This cover stands over the front and top of a drone's air-breathing fuel cell stack, lets its air in, and carries the controls; 100 are needed a year. From the middle of the stack's top front edge, M4 holes lie in both end faces, 115.6 mm to either side with their shims, 5 mm back and 16 and 72 mm down; a switch strip 222 × 50 mm is centred 4 mm down on the front, with two M16 fittings 95 mm to either side, and a box 112 × 94 mm sits on top, centred 23 mm back and 55 mm up, round a circuit board with M3 screws at ±41 and ±21 mm, 6 mm above the box's foot. The strip's M3 screws lie at ±76 and ±16 mm from its middle, and the M16 fittings 6 mm above it; the box's M3 screws enter its front and back, 46 mm to either side and 5 mm above its foot. Behind the front hang a hydrogen detector, on M3 screws 40 mm to either side and 30 mm up from the stack's edge, and three clips for leads, on M4 screws: two 92.5 mm to either side and 33 mm up, one 118 mm to the right and 23 mm down. An aerial and a button with M6 threads need a level seat on the right, leaked hydrogen must not collect underneath, and landings shake it at 3 g in light rain.

So many seats on one thin shell would take a costly mould, so I print it in PA12 powder with 2 mm walls and paint it.

The shell is 268 mm wide and 55 mm deep. Its front has thirteen air slots, 13 × 58 mm, below the switch strip. The left shoulder is rounded; the right one is stepped to give aerial and button a level seat.

On top a flat deck carries the box. It reaches 37 mm behind the shell, so two ribs support it from below. Blocks and posts on the deck take threaded inserts for the box and the board. Two slots, 78 × 12 mm, pass the leads and let leaked gas rise from underneath. They don't empty the hollow shoulders, though: these rise 13 mm above the deck's underside and are shut at the top, so each would trap about 16 cm³ of hydrogen. Each shoulder therefore has a vent, 8 mm wide and 4 mm high, through its back wall, with the upper edge level with the ceiling inside.

The side walls stand 18 mm outside the shimmed stack. Hollow posts reach in to it, with a 3 mm floor under each screw head, so the four screws clamp solid material and don't pull the walls in.

The model, in CadQuery:

```python
"""Hood. The middle of the stack's top front edge lies at (0, 30, 138). The front looks toward -y, z is up, and +x is right, seen from the front."""

import cadquery as cq


def both(points):
    """The points and their mirror images in x."""
    return [(side * p[0], *p[1:]) for p in points for side in (1, -1)]


CLEAR = {3: 3.4, 4: 4.5, 5: 5.5, 6: 6.6}  # clearance holes
INSERT_LENGTH = 6
STACK_Y = 85
STACK_Z = 38
CELLS = 80
CELL_PITCH = 2.4
COLLECTOR = 0.61
INSULATOR = 1.5
END_PLATE = 16
END_X = CELLS * CELL_PITCH / 2 + COLLECTOR + INSULATOR
STACK_HALF = END_X + END_PLATE
ROD_ROWS = (-84, -28, 28, 84)
SHIM = 1.5  # between end plate and duct or hood, peeled to suit the length of each stack
END_SCREW_X = 50
HOOD_FRONT, HOOD_BACK, HOOD_WALL, HOOD_HALF, HOOD_BOTTOM, HOOD_DECK = 8, 63, 2, 134, 42, 193
HOOD_SHOULDER = [(HOOD_HALF, 166), (110, 187), (72, 206), (58, 206), (58, HOOD_DECK)]
HOOD_STEP = [(HOOD_HALF, 174), (108, 174), (104, 189)]  # the right shoulder carries the fittings
HOOD_OPEN, HOOD_SLOTS, HOOD_SLOT, HOOD_SLOT_Z = 156, 13, (13, 58), 77
HOOD_VENT_X, HOOD_VENT = 64.5, (8, 4)  # lets hydrogen out of each shoulder
TOP_BOX, TOP_BOX_Y, TOP_BOX_CORNER, TOP_SCREW_X, TOP_SCREW_Z = (112, 94, 32), 53, 6, 46, 198
CONTROL_Z = HOOD_DECK + 6
CONTROL_SCREWS = both([(41, 21), (41, -21)])
DECK_WAYS, DECK_WAY = (19, 88), (78, 12)
DETECTOR_X = 40
DETECTOR_Z = 168
STRIP_Z = 134
STRIP_SCREWS = both([(76, 16), (76, -16)])
BUTTON_X, BUTTON_Y, BUTTON_D = 95, 6, 16  # M16 x 1
ANTENNA_AT, START_AT = (119, 44), (117, 22)
HOOD_CLIPS = [(92.5, 171), (-92.5, 171), (118, 115)]

SHIMMED = STACK_HALF + SHIM
HOOD_SCREWS = [(STACK_Y - END_SCREW_X, STACK_Z + y) for y in ROD_ROWS[2:]]


def level(z):
    return cq.Workplane("XY", origin=(0, 0, z))


def upright(y):
    return cq.Workplane("XZ", origin=(0, y, 0))


def hood_block():
    right = [(HOOD_HALF, HOOD_BOTTOM - 10), *HOOD_STEP, *HOOD_SHOULDER[2:]]
    left = [(-x, z) for x, z in reversed([(HOOD_HALF, HOOD_BOTTOM - 10), *HOOD_SHOULDER])]
    block = upright(HOOD_FRONT).polyline([*right, *left]).close().extrude(HOOD_FRONT - HOOD_BACK)
    for (x, z), radius in ((left[-2], 36), (left[-3], 60), (left[-4], 12), (right[1], 7), (right[3], 4), (right[4], 12)):
        middle = (x, (HOOD_FRONT + HOOD_BACK) / 2, z)
        block = block.edges(cq.selectors.NearestToPointSelector(middle)).fillet(radius)
    return block


def make_hood():
    hood = hood_block()
    lining = hood.faces("<Y").wires().val().offset2D(-HOOD_WALL)[0]
    cavity = cq.Solid.extrudeLinear(lining, [], cq.Vector(0, HOOD_BACK - HOOD_FRONT - 2 * HOOD_WALL, 0))
    hood = hood.cut(cq.Workplane(obj=cavity).translate((0, HOOD_WALL, 0)))
    hood = hood.cut(
        cq.Workplane(origin=(0, HOOD_BACK, HOOD_OPEN / 2)).box(2 * (HOOD_HALF - HOOD_WALL) - 1, 3 * HOOD_WALL, HOOD_OPEN)
    )
    hood = hood.cut(  # level with the shoulders' ceiling
        level(HOOD_SHOULDER[2][1] - HOOD_WALL)
        .pushPoints(both([(HOOD_VENT_X, HOOD_BACK)]))
        .rect(HOOD_VENT[0], 3 * HOOD_WALL)
        .extrude(-HOOD_VENT[1])
    )
    hood = hood.cut(level(HOOD_BOTTOM).rect(3 * HOOD_HALF, 3 * HOOD_HALF).extrude(-HOOD_BOTTOM))

    hood = hood.union(
        level(HOOD_DECK).center(0, TOP_BOX_Y).rect(*TOP_BOX[:2]).extrude(-HOOD_WALL).edges("|Z").fillet(TOP_BOX_CORNER)
    )
    for side in (1, -1):  # ribs under the deck
        hood = hood.union(
            cq.Workplane("YZ", origin=(side * TOP_SCREW_X, 0, 0))
            .polyline([(HOOD_BACK - 1, HOOD_DECK - 1), (HOOD_BACK + 30, HOOD_DECK - 1), (HOOD_BACK - 1, HOOD_DECK - 24)])
            .close()
            .extrude(HOOD_WALL / 2, both=True)
        )
    for k in (-1, 1):
        screws = upright(TOP_BOX_Y + k * (TOP_BOX[1] / 2 - HOOD_WALL)).pushPoints(both([(TOP_SCREW_X, TOP_SCREW_Z)]))
        hood = hood.union(screws.rect(10, 10).extrude(k * (INSERT_LENGTH + 3), combine=False))
        hood = hood.cut(screws.circle(2).extrude(k * (INSERT_LENGTH + 1.5), combine=False))

    controls = [(x, TOP_BOX_Y + y) for x, y in CONTROL_SCREWS]
    hood = hood.union(level(CONTROL_Z).pushPoints(controls).circle(3.8).extrude(HOOD_DECK - CONTROL_Z))
    hood = hood.cut(level(CONTROL_Z).pushPoints(controls).circle(2).extrude(-(INSERT_LENGTH + 3)))
    hood = hood.cut(level(HOOD_DECK).pushPoints([(0, y) for y in DECK_WAYS]).slot2D(*DECK_WAY).extrude(-HOOD_WALL))

    for side in (1, -1):
        seat = cq.Workplane("YZ", origin=(side * SHIMMED, 0, 0))
        head = cq.Workplane("YZ", origin=(side * (SHIMMED + 3), 0, 0))
        hood = hood.union(seat.pushPoints(HOOD_SCREWS).circle(6.5).extrude(side * (HOOD_HALF - SHIMMED - 1)))
        hood = hood.cut(seat.pushPoints(HOOD_SCREWS).circle(CLEAR[4] / 2).extrude(side * 4, combine=False))
        hood = hood.cut(head.pushPoints(HOOD_SCREWS).circle(4.5).extrude(side * HOOD_HALF))

    hood = hood.cut(  # air intake
        upright(HOOD_FRONT)
        .center(0, HOOD_SLOT_Z)
        .rarray(HOOD_SLOT[0] + 3, 1, HOOD_SLOTS, 1)
        .rect(*HOOD_SLOT)
        .extrude(-HOOD_WALL)
        .edges("|Y")
        .fillet(4)
    )
    for points, radius in (
        ([(x, STRIP_Z + z) for x, z in STRIP_SCREWS] + both([(DETECTOR_X, DETECTOR_Z)]), CLEAR[3] / 2),
        (both([(BUTTON_X, STRIP_Z + BUTTON_Y)]), BUTTON_D / 2 + 1),
        (HOOD_CLIPS, CLEAR[4] / 2),
    ):
        hood = hood.cut(upright(HOOD_FRONT).pushPoints(points).circle(radius).extrude(-HOOD_WALL))
    return hood.cut(
        level(HOOD_STEP[0][1]).pushPoints([ANTENNA_AT, START_AT]).circle(6.4 / 2).extrude(-2 * HOOD_WALL)
    )


result = make_hood()
```
